- Job: left or right wall of a pyramid hopper that returns blasting grit to a central outlet.
- Datum: centre of the mouth, at sill height. The outer face runs from 430 mm off centre at the top to 38 mm off centre, 520 mm below.
- Front and rear neighbours slope from 278 to 38 mm off centre. Each offers a 25 mm flange against this wall's inner face, to be screwed from outside with five 4.8 mm screws: 13 mm from the corner line, first 60 mm from the bottom, pitch 144 mm.
- Sill ledge 432 to 457 mm from centre; tapping screws rise through it at 444 mm, at ±75 and ±225 mm.
- Drain cap: one central screw, 12 mm above the lower edge.
- An M20 air coupling passes through the right wall only, 208 mm toward the front and 50 mm down the slope. The other interfaces are the same on the left, turned by half a turn.
- A grate's edge may put 450 N on the top.
- 4,000 a year, two per cabinet.

Since one wall is the other turned round, a single part can serve both if the coupling hole is cut in each. The 20.6 mm hole clears the M20 thread and suits a catalogue snap plug, which fills the spare one.

The sheet is 1.2 mm DC01, laser-cut, folded once and powder-coated. It is a trapezium 556 mm wide at the top, 76 mm at the bottom and 651 mm down the slope. The slanted edges stay plain because the neighbours bring the flanges. They have 6 mm clearance holes, so the screws pull the seam together.

The top edge folds outward by 53° into a level 24 mm flange on the sill, with 3.7 mm pilots for the screws from below. The grate's edge bears on this flange, directly over the ledge. Its ends are cut square, and those sharp corners are the weak spot: I estimate first yield at about 557 N, to be tested against the 450 N.

The model, in OpenSCAD:

```openscad
/*
Hopper side, lying on its outer face.

The origin is the middle of the top edge's mould line, 430 mm off the centre of the mouth at sill height.
y points up the slope, z into the hopper and, on the right wall, x to the front.
*/

$fn = 96;

T = 1.2;
FLANGE = 25;
SCREW_HOLE = 6;
SCREW_PILOT = 3.7;
WIDTH = 914;
DEPTH = 610;
SEAM = 13;  // seam fasteners from the edge
MOUTH_X = WIDTH / 2 - FLANGE - 2;
MOUTH_Y = DEPTH / 2 - FLANGE - 2;
OUTLET = 76;
HOPPER_H = 520;  // a bucket fits under the outlet
SIDE_SLOPE = atan2(HOPPER_H, MOUTH_X - OUTLET / 2);
SIDE_SLANT = HOPPER_H / sin(SIDE_SLOPE);
CAP_H = 24;
INLET_HOLE = 20.6;
INLET_AT = [208, -50];

EDGE = atan2(MOUTH_Y - OUTLET / 2, SIDE_SLANT);  // lean of the sloping edges
SETBACK = T * tan(SIDE_SLOPE / 2);  // from the mould line to the bend line
BEND_X = MOUTH_Y - SETBACK * tan(EDGE);  // half the length of the bend line
BEND_STEPS = 16;  // facets around the bend
eps = 0.01;

HOPPER_SCREWS = [
    for (side = [-1, 1], k = [0:4]) [
        side * (OUTLET / 2 - SEAM * cos(EDGE) + (60 + 144 * k) * sin(EDGE)),
        -SIDE_SLANT + SEAM * sin(EDGE) + (60 + 144 * k) * cos(EDGE)
    ]
];

// Point [y, z] on the bend at an angle from its start, or a leg further along the tangent
function bend(radius, angle, leg = 0) = [
    -SETBACK + radius * sin(angle) + leg * cos(angle),
    -T + radius * cos(angle) - leg * sin(angle)
];

// Section of the sheet lying on z = 0, with its flange bent down along the mouth
module sheet_section() {
    leg = FLANGE - 1 - SETBACK;
    polygon(concat(
        [[-SIDE_SLANT - eps, 0]],
        [for (i = [0:BEND_STEPS]) bend(T, SIDE_SLOPE * i / BEND_STEPS)],
        [bend(T, SIDE_SLOPE, leg), bend(2 * T, SIDE_SLOPE, leg)],
        [for (i = [BEND_STEPS:-1:0]) bend(2 * T, SIDE_SLOPE * i / BEND_STEPS)],
        [[-SIDE_SLANT - eps, T]]
    ));
}

// Outline seen from above, with straight ends on the flange
module outline() {
    polygon([
        [-OUTLET / 2, -SIDE_SLANT],
        [OUTLET / 2, -SIDE_SLANT],
        [BEND_X, -SETBACK],
        [BEND_X, FLANGE],
        [-BEND_X, FLANGE],
        [-BEND_X, -SETBACK]
    ]);
}

module panel_hole(at, d) {
    translate([at[0], at[1], -eps])
        cylinder(d = d, h = T + 2 * eps);
}

// Wall screws, square to the flange
module wall_screws() {
    rotate([-SIDE_SLOPE, 0, 0])
        for (x = [-225:150:225])
            translate([x, WIDTH / 2 - SEAM - MOUTH_X, 0])
                cylinder(d = SCREW_PILOT, h = 4 * T, center = true);
}

module hopper_side() {
    difference() {
        intersection() {
            rotate([90, 0, 90])
                linear_extrude(height = 2 * (BEND_X + 1), center = true)
                    sheet_section();
            translate([0, 0, -FLANGE])
                linear_extrude(height = FLANGE + 2 * T)
                    outline();
        }

        // Screw and inlet holes
        for (at = HOPPER_SCREWS)
            panel_hole(at, SCREW_HOLE);
        panel_hole([0, CAP_H / 2 - SIDE_SLANT], SCREW_PILOT);
        panel_hole(INLET_AT, INLET_HOLE);

        wall_screws();
    }
}

hopper_side();
```
